One lead screw drives all 96 pistons of a pipetting head, and this part joins the screw's nut to the 10 mm aluminium plate that carries the pistons. Measured from the plate's flat top on the screw's axis, the nut's flange seats at 45 mm; it is 22 mm across, has four holes for M3 at 8 mm radius, and its 10.2 mm barrel reaches 10 mm down, while the 8 mm screw runs on to 5 mm below the plate's top when the plate is fully raised. In that position the part must also stop against a fixed plate with a 24 mm hole round the nut; it travels 40 mm, passes up to 900 N either way, has 40 mm of free radius, works under a cover away from liquid, and 300 are needed a year.

The part has to hold a nut 45 mm above a plate, let the screw pass and act as the upper stop. All of that is round about one axis, so it is turned from aluminium 6061-T6, then drilled, tapped and anodised.

The bore is 10.4 mm right through. It guides the nut's barrel with 0.1 mm of play all round and leaves the 8 mm screw free. The body is 30 mm across because it must be wider than the fixed plate's 24 mm hole. The ring that touches has 254 mm², so 900 N presses with 3.5 MPa. The body itself has about 590 mm² at the nut's screw holes, which gives 1.5 MPa.

Four M3 threads, 7.5 mm deep, take the nut. At the foot a flange of 50 x 6 mm has four 4.5 mm holes at 20 mm radius, where 7 mm screw heads stay 1.5 mm clear of the body.

The model, in build123d:

```python
"""Nut tower."""

from math import cos, radians, sin
from build123d import *

def ring(radius, count, start=0):
    return [(radius * cos(a), radius * sin(a)) for a in (radians(start + 360 * k / count) for k in range(count))]


PITCH = {3: 0.5, 4: 0.7, 5: 0.8, 6: 1}
CLEAR = {3: 3.4, 4: 4.5, 5: 5.5, 6: 6.6}
NUT_BORE = 10.4
NUT_HOLES = ring(8, 4, 45)
TOWER_D, TOWER_H, TOWER_FLANGE_D, TOWER_FLANGE_T, TOWER_SCREWS = 30, 45, 50, 6, ring(20, 4)
UP = (Align.CENTER, Align.CENTER, Align.MIN)
DOWN = (Align.CENTER, Align.CENTER, Align.MAX)


def on(way, level, points):
    """Places on a face that looks along way, at that level; points hold the two other coordinates."""
    k = "XYZ".index(way[1])
    normal = [float(way[0] + "1") * (n == k) for n in range(3)]
    return [Plane((*p[:k], level, *p[k:]), z_dir=normal).location for p in points]


def drill(places, d, depth):
    with Locations(*places):
        Cylinder(d / 2, depth, align=DOWN, mode=Mode.SUBTRACT)


def tap(places, m, depth):
    drill(places, m, depth)
    drill(places, m - PITCH[m], depth + 3 * PITCH[m])


with BuildPart() as tower:
    Cylinder(TOWER_FLANGE_D / 2, TOWER_FLANGE_T, align=UP)
    Cylinder(TOWER_D / 2, TOWER_H, align=UP)
    Hole(NUT_BORE / 2)
    drill(on("-Z", 0, TOWER_SCREWS), CLEAR[4], TOWER_FLANGE_T)
    tap(on("+Z", TOWER_H, NUT_HOLES), 3, 7.5)

result = tower.part
```
